Pump port for a vacuum chamber, 30 needed yearly. Distances are from the port's outer face, inwards along a horizontal axis.

The pump has a KF40 inlet and seals through an ISO 2861 centring ring, which needs a recess 41.2 mm wide in your face. Claws hold it by six M5 screws on a 62 mm circle, which need 10 mm of thread. The pump weighs 50 N, centred 80 mm outside the face.

The chamber's tube, 48.3 mm outside and 41.9 mm inside, ends squarely at 15 mm. It is welded from inside the bore. The port is not machined again after that, so the heat must not spoil its face or threads. A tray underneath limits the piece to 42 mm from the axis. It is washed, and baked at 150 °C.

Face and threads are finished before welding, so distance from the heat shapes this flange. It is 22 mm thick and 72 mm across, in 304L. The tube enters a socket 7 mm deep at the back, which puts the weld 15 mm behind the face and about 9 mm from the nearest thread. The torch still reaches it through the 40 mm bore, which opens in a short cone to the tube's bore.

The face has the 41.2 mm recess, 2.5 mm deep, for the centring ring. Six M5 threads go 10 mm in. Their core holes run right through to the back, so chips and wash water can get out. They lie outside the weld and do not touch the vacuum.

The pump's moment at the face is only 50 N × 80 mm = 4 Nm. The flange is turned from bar, then drilled and tapped on the mill.

CAD program (OpenSCAD, mm):

```openscad
// Pump port flange. Its back, where the tube enters, is at z = 0; its outer face is at z = 22.

$fn = 180;

EDGE = 0.4;  // chamfer on the rims, and lead-in of the weld sockets
PLAY = 0.4;  // on the diameter of each weld socket: takes tube 0.5% over size (ISO 1127 D4)
CROSS_D = 48.3;
CROSS_WALL = 3.2;  // of the chamber's tube
THROAT = 4;  // a cone of 1 in 4 opens each port flange to its tube's bore, for the torch
SIDE_CIRCLE = 62;
SIDE_HOLES = 6;
RIGHT_D = 72;
RIGHT_T = 22;
TAP_D = 5;  // M5 from its face
TAP_PITCH = 0.8;
TAP_DEPTH = 10;
KF_RECESS_D = 41.2;
KF_RECESS_DEPTH = 2.5;
KF_BORE = 40;
RIGHT_SOCKET = 7;  // keeps the weld 9 from recess and threads
eps = 0.01;

// A disc with both rims chamfered.
module disc(d, t) {
    r = d / 2;
    rotate_extrude()
        polygon([
            [0, 0], [r - EDGE, 0], [r, EDGE],
            [r, t - EDGE], [r - EDGE, t], [0, t]
        ]);
}

// A through hole, widened to counter_d down to depth below the top face at z = t.
module counterbore_hole(d, counter_d, depth, t) {
    translate([0, 0, -eps])
        cylinder(h = t + 2 * eps, d = d);
    translate([0, 0, t - depth])
        cylinder(h = depth + eps, d = counter_d);
}

// What a port flange loses from its back: the tube's socket, its lead-in, and the throat beyond it.
module weld_socket(tube_d, wall, depth, bore) {
    r = (tube_d + PLAY) / 2;
    inner = tube_d / 2 - wall;
    rotate_extrude()
        polygon([
            [0, -eps], [r + EDGE + eps, -eps], [r, EDGE],
            [r, depth], [inner, depth],
            [bore / 2, depth + THROAT * (inner - bore / 2)],
            [0, depth + THROAT * (inner - bore / 2)]
        ]);
}

module flange() {
    difference() {
        disc(RIGHT_D, RIGHT_T);
        counterbore_hole(KF_BORE, KF_RECESS_D, KF_RECESS_DEPTH, RIGHT_T);
        for (i = [0 : SIDE_HOLES - 1])  // the core holes run through to the back
            rotate([0, 0, i * 360 / SIDE_HOLES])
                translate([SIDE_CIRCLE / 2, 0, 0])
                    counterbore_hole(TAP_D - TAP_PITCH, TAP_D, TAP_DEPTH, RIGHT_T);
        weld_socket(CROSS_D, CROSS_WALL, RIGHT_SOCKET, KF_BORE);
    }
}

flange();
```
